At each end of our carrier a hood of 3 mm sheet carries an antenna in its top and a lamp in its front. Please design what holds it to the frame and shuts it behind.

The frame ends in a flat vertical plate whose top edge is 1,730 mm above ground. It has four 13.5 mm holes at height 1,650 mm, 150 and 520 mm either side of the centreline. Bolts can only come from inside the frame, and once the hood is in place nobody can reach into it. At the mounting face the hood is 1,446 mm wide inside at height 1,588, narrowing evenly to 1,104 mm at 1,901, just under its top. Going forward it closes in by 0.8 mm for each millimetre.

The hood weighs about 20 kg, and someone may lean on its front edge with 1 kN, 200 mm ahead of the frame. Rain blows over the deck from behind. 80 a year.

Nobody can hold a nut inside the hood, so the threads have to be in this part. That sets the thickness: 12 mm of mild steel gives an M12 thread one diameter. The four threads match the frame's holes.

The outline is a trapezium, 1,437 mm wide below, 1,094 above and 313 high, which fits inside the sheet at the plate's front face and is welded to it along the sides and top. A narrow bar would hold the bolts too, but the hood rises 174 mm above the frame's top edge and would be open to the rain there. A full plate shuts it.

Leaning on the front gives 0.2 kN m. The bolts stand 62 mm above the plate's lower edge, so together they pull about 3.2 kN, which is little for four M12. The piece is laser cut. After that it needs only the threads, and its lower edge, which isn't welded, broken by 0.5 mm by hand so that the paint holds. It weighs about 37 kg.

The model, in FreeCAD:

```python
"""Hood back."""

import FreeCAD as App
import Part
from FreeCAD import Vector

FRAME_END = 7340
SHEET_T = 3
FAIRING_EAVE = (953, 7338, 1583)
HOOD_BOLTS = [(150, 1650), (520, 1650)]
HOOD_FOOT, HOOD_CREST, HOOD_BACK_X, HOOD_BACK_T = (739, 7544, 1417), (508, 7455, 1904), 553, 12


def both(corners):
    """The corners of one half, then those of its mirror image."""
    return [*corners, *((-c[0], *c[1:]) for c in reversed(corners))]


def holes(d, points):
    return [Part.makeCylinder(d / 2, HOOD_BACK_T, Vector(x, -HOOD_BACK_T / 2, z), Vector(0, 1, 0))
            for x, z in points]


def plane_of(a, b, c, outward):
    normal = (Vector(*b) - Vector(*a)).cross(Vector(*c) - Vector(*a)).normalize()
    return Vector(*a), normal if normal.dot(Vector(*outward)) > 0 else -normal


def onto(plane, x=None, y=None, z=None):
    """The point of the plane that has the two coordinates given."""
    origin, normal = plane
    way, known = Vector(*(float(v is None) for v in (x, y, z))), Vector(*(v or 0 for v in (x, y, z)))
    return known + way * ((origin - known).dot(normal) / way.dot(normal))


HOOD_SIDE = plane_of(HOOD_FOOT, HOOD_CREST, (HOOD_BACK_X, FRAME_END + 2, HOOD_CREST[2]), (1, 0, 0))


def make_hood_back():
    origin, normal = HOOD_SIDE
    inside = (origin - normal * SHEET_T, normal)
    edge = lambda z: (onto(inside, y=FRAME_END + HOOD_BACK_T, z=z).x, z)
    corners = both([edge(FAIRING_EAVE[2] + 5), edge(HOOD_CREST[2] - SHEET_T)])
    points = [Vector(x, -HOOD_BACK_T / 2, z) for x, z in corners]
    back = Part.Face(Part.makePolygon(points + points[:1])).extrude(Vector(0, HOOD_BACK_T, 0))
    return back.cut(holes(12, both(HOOD_BOLTS)))


result = make_hood_back()
Part.show(result)
```
